Wanted: the body of a clamp that holds a tether post at the edge of a dog grooming table, and comes off by hand.

Datum is the top's upper edge. Our top is 20 mm thick, with an edging that stands 1.5 mm proud of both faces for 6 mm inwards. Other tops are plain, 18 to 25 mm thick.

The post is 20 x 20 mm tube. It must slide up and down, not turn, and be locked at any height by an M8 knob screw with 15 mm of thread. A second M8 screw clamps from below through a swivel pad, 36 mm across and 7.5 mm high. Either screw can press with 2,200 N.

The tether pulls with 200 N straight down or 150 N at 45 degrees, up to 640 mm above the top and 201 mm in from its edge. It gets wet daily. 6,000 a year.

Jaws, sleeve and two threads in one piece suit a die casting. It is A380, powder coated.

The upper jaw is 80 mm long and 60 mm wide. It steps up 1.5 mm over the edging. Both jaws are cored from below to keep the walls even.

The throat is 34 mm high at its root and slopes open, so about 30 mm is left above the pad. The clamp screw sits 32 mm in, which keeps the pad off the edging. Its thread is 12.8 mm long and the lock's 12.2 mm, about one and a half diameters, as aluminium needs.

The sleeve is 83 mm long. It is broached to a parallel 20.6 mm square, because a drafted bore would let the post rock.

200 N straight down gives 24 N m about the jaw's tip. At 45 degrees, 150 N gives up to 81 N m, and the screw's 2,200 N, 48 mm from that tip, holds 106. A 62 mm jaw would rock: the screw, only 30 mm from its tip, holds 66 N m against 83. The jaw's thick root may also be porous.

CAD program (FreeCAD, mm):

```python
"""Clamp body."""

import FreeCAD as App
import Part
from FreeCAD import Vector
from math import atan2, cos, radians, sin, tan

BAND_T = 1.5
BAND_LIP = 6
ARM_OUT, SLEEVE_W, SLEEVE_UP, SLEEVE_DOWN, SLEEVE_BORE = 18, 30, 25, 58, 20.6
JAW_L, JAW_W, JAW_TIP, JAW_SLOPE, JAW_R, GUSSET_SLOPE = 80, 60, 11, 5, 8, 16  # upper jaw, long enough not to rock
THROAT, CHIN_L, CHIN_W, CHIN_DOWN, CHIN_SLOPE, CHIN_WALL, SCREW_IN = 34, 42, 24, 51, 7.5, 4.5, 32  # lower jaw
RELIEF_L, BORE_R = 22, 1.5  # the upper jaw steps up over the edge band's lip
SKIN, DRAFT, CHANNEL_W, RIBS_W, CORE_R, ROOT = 3.5, 1.5, 26.6, 37, 1, 2.5  # both jaws are cored from below
THREAD = 8
LOCK_DOWN = 14
BOSS_D = 16
BOSS_L = 7.5
FRONT, BACK = ARM_OUT - SLEEVE_W / 2, ARM_OUT + SLEEVE_W / 2
GUSSET_TOP = App.Placement(Vector(FRONT + 1, 0, SLEEVE_UP), App.Rotation(Vector(0, 1, 0), -GUSSET_SLOPE))
JAW_TOP = App.Placement(Vector(-JAW_L, 0, JAW_TIP), App.Rotation(Vector(0, 1, 0), -JAW_SLOPE))
CHIN_TOP = App.Placement(Vector(0, 0, -THROAT), App.Rotation(Vector(0, 1, 0), -CHIN_SLOPE))


def below(top, offset=0):
    """All the room under a sloping plane."""
    size = 6 * JAW_L
    room = Part.makeBox(size, size, size, Vector(-size / 2, -size / 2, offset - size))
    room.Placement = top
    return room


def rounded_rect(x, length, width, radius):
    """The corners of a rectangle with rounded corners, centred on (x, 0)."""
    a, b = length / 2, width / 2
    return [(x - a, -b, radius), (x + a, -b, radius), (x + a, b, radius), (x - a, b, radius)]


def contour(corners, z, inset=0):
    """A closed wire around counter-clockwise corners (x, y, radius), moved inwards by the inset."""
    points = [Vector(x, y, z) for x, y, radius in corners]
    bends = []
    for i, (x, y, radius) in enumerate(corners):
        before = (points[i] - points[i - 1]).normalize()
        after = (points[(i + 1) % len(points)] - points[i]).normalize()
        angle = before.getAngle(after)
        # a hollow corner grows where the others shrink
        shift = inset if before.cross(after).z > 0 else -inset
        corner = points[i] + (after - before) * (shift / sin(angle))
        if radius:
            radius -= shift
            run = radius * tan(angle / 2)
            middle = corner + (after - before).normalize() * (radius / cos(angle / 2) - radius)
            bends.append((corner - before * run, middle, corner + after * run))
        else:
            bends.append((corner, None, corner))

    edges = []
    for i, (start, middle, end) in enumerate(bends):
        if middle is not None:
            edges.append(Part.Arc(start, middle, end).toShape())
        edges.append(Part.LineSegment(end, bends[(i + 1) % len(bends)][0]).toShape())
    return Part.Wire(edges)


def drafted(corners, z, height, taper):
    """A prism up or down from z that narrows by the taper."""
    inset = abs(height) * tan(radians(taper))
    return Part.makeLoft([contour(corners, z), contour(corners, z + height, inset)], True, True)


def crosswise(points, reach):
    """A prism from an (x, z) profile, reaching equally far to both sides."""
    profile = [Vector(x, -reach, z) for x, z in points]
    return Part.Face(Part.makePolygon(profile + profile[:1])).extrude(Vector(0, 2 * reach, 0))


def pocket(mouth, z, top):
    """Cored from below, up to a sloping roof."""
    core = drafted(mouth, z, SLEEVE_UP, 2 * DRAFT).common(below(top, -SKIN))
    roof = max(core.Faces, key=lambda face: face.CenterOfMass.z)
    return core.makeFillet(CORE_R, roof.Edges)


def jaw_relief():
    """The room for the edge band's lip, with a ramp on which the jaw rides over it."""
    return crosswise(
        [(-RELIEF_L, 0), (FRONT - ROOT + BAND_T, 0), (FRONT - ROOT, BAND_T), (-BAND_LIP - 1, BAND_T)],
        JAW_W,
    )


def clamp_casting():
    """Origin at the upper edge of the top."""
    half = [(-JAW_L, JAW_W / 2, JAW_R), (ARM_OUT - 3, JAW_W / 2, JAW_R), (BACK - 3, SLEEVE_W / 2 - 3, 0)]
    plan = [(x, -y, radius) for x, y, radius in half] + half[::-1]
    body = drafted(plan, 0, SLEEVE_UP, DRAFT).common(below(JAW_TOP))

    # the ribs rise to the sleeve as gussets, and run out under the jaw's root
    half = [(-JAW_L + SKIN, RIBS_W / 2), (FRONT, RIBS_W / 2), (FRONT + JAW_R, SLEEVE_W / 2)]
    ribs = [(x, -y, 0) for x, y in half] + [(x, y, 0) for x, y in half[::-1]]
    under_jaw = crosswise(
        [
            (-JAW_L, 0),
            (FRONT - ROOT + BAND_T, 0),
            (FRONT + 3 * ROOT + BAND_T, -4 * ROOT),
            (-JAW_L, -4 * ROOT),
        ],
        JAW_W,
    )
    gussets = (
        drafted(ribs, 0, SLEEVE_UP, DRAFT)
        .fuse(drafted(ribs, 0, -2 * ROOT, 2 * DRAFT))
        .common(below(GUSSET_TOP))
        .cut(under_jaw)
    )
    body = body.fuse(gussets)

    # the wings are cored between the ribs and the skin
    run, drop = BACK - ARM_OUT, JAW_W / 2 - (SLEEVE_W / 2 - 3)
    side = JAW_W / 2 - SKIN
    shoulder = ARM_OUT - 3 - SKIN * tan(atan2(drop, run) / 2)
    wing = [(x, y, 2) for x, y in half] + [
        (shoulder + (side - SLEEVE_W / 2) * run / drop, SLEEVE_W / 2, 2),
        (shoulder, side, JAW_R - SKIN),
        (-JAW_L + SKIN, side, JAW_R - SKIN),
    ]
    core = pocket(wing, 0, JAW_TOP)
    body = body.cut(core).cut(core.mirror(Vector(0, 0, 0), Vector(0, 1, 0)))
    body = body.cut(jaw_relief())

    channel = drafted(rounded_rect(0, CHANNEL_W, 2 * (JAW_TIP - SKIN + 1), 3), 0, JAW_L + FRONT + 2, 1)
    # turned to run along x, with its width along y
    channel.Placement = App.Placement(Vector(-JAW_L, 0, 0), App.Rotation(Vector(1, 1, 1), 120))
    body = body.cut(channel)

    # a trough keeps the wall over the lower jaw even
    trough = drafted(rounded_rect(FRONT - JAW_L / 2, JAW_L, CHIN_W, 3), JAW_TIP + 1, SLEEVE_UP, -DRAFT)
    floor = min(trough.Faces, key=lambda face: face.CenterOfMass.z)
    trough = trough.makeFillet(CORE_R, floor.Edges)
    body = body.cut(trough)

    chin = drafted(
        rounded_rect((ARM_OUT - CHIN_L) / 2, CHIN_L + ARM_OUT, CHIN_W, JAW_R),
        3 * ROOT - THROAT,
        THROAT - SLEEVE_DOWN - 3 * ROOT,
        1,
    )
    tip = -CHIN_L - 1
    throat = crosswise(
        [
            (tip, 0),
            (tip, tip * tan(radians(CHIN_SLOPE)) - THROAT),
            (0, -THROAT),
            (FRONT + 3 * ROOT, 4 * ROOT - THROAT),
        ],
        CHIN_W,
    )
    root = min(throat.Edges, key=lambda edge: edge.CenterOfMass.distanceToPoint(Vector(0, 0, -THROAT)))
    throat = throat.makeFillet(2 * ROOT, [root])
    underside = crosswise(
        [
            (tip, -CHIN_DOWN),
            (tip, -SLEEVE_DOWN),
            (FRONT - JAW_R, -SLEEVE_DOWN),
            (THREAD - SCREW_IN, -CHIN_DOWN),
        ],
        CHIN_W,
    )
    hollow = rounded_rect(
        (THREAD - SCREW_IN + FRONT) / 2,
        SCREW_IN - THREAD + FRONT,
        CHIN_W - 2 * CHIN_WALL,
        3,
    )
    chin = chin.cut(throat).cut(underside).cut(pocket(hollow, -SLEEVE_DOWN, CHIN_TOP))
    body = body.fuse(chin)

    sleeve = rounded_rect(ARM_OUT, SLEEVE_W, SLEEVE_W, 4)
    body = body.fuse(drafted(sleeve, 0, SLEEVE_UP, DRAFT))
    body = body.fuse(drafted(sleeve, 0, -SLEEVE_DOWN, 1))

    boss = Part.makeCone(
        BOSS_D / 2,
        BOSS_D / 2 - (BOSS_L + 1) * tan(radians(DRAFT)),
        BOSS_L + 1,
        Vector(BACK - 1, 0, -LOCK_DOWN),
        Vector(1, 0, 0),
    )
    return body.fuse(boss)


bore = Part.Face(
    contour(rounded_rect(ARM_OUT, SLEEVE_BORE, SLEEVE_BORE, BORE_R), -2 * SLEEVE_DOWN)
).extrude(Vector(0, 0, 4 * SLEEVE_DOWN))
screw = Part.makeCylinder(THREAD / 2, SLEEVE_DOWN, Vector(-SCREW_IN, 0, -THROAT), Vector(0, 0, -1))
lock = Part.makeCylinder(THREAD / 2, SLEEVE_W, Vector(ARM_OUT, 0, -LOCK_DOWN), Vector(1, 0, 0))

result = clamp_casting().cut(bore).cut(screw).cut(lock).removeSplitter()
Part.show(result)
```
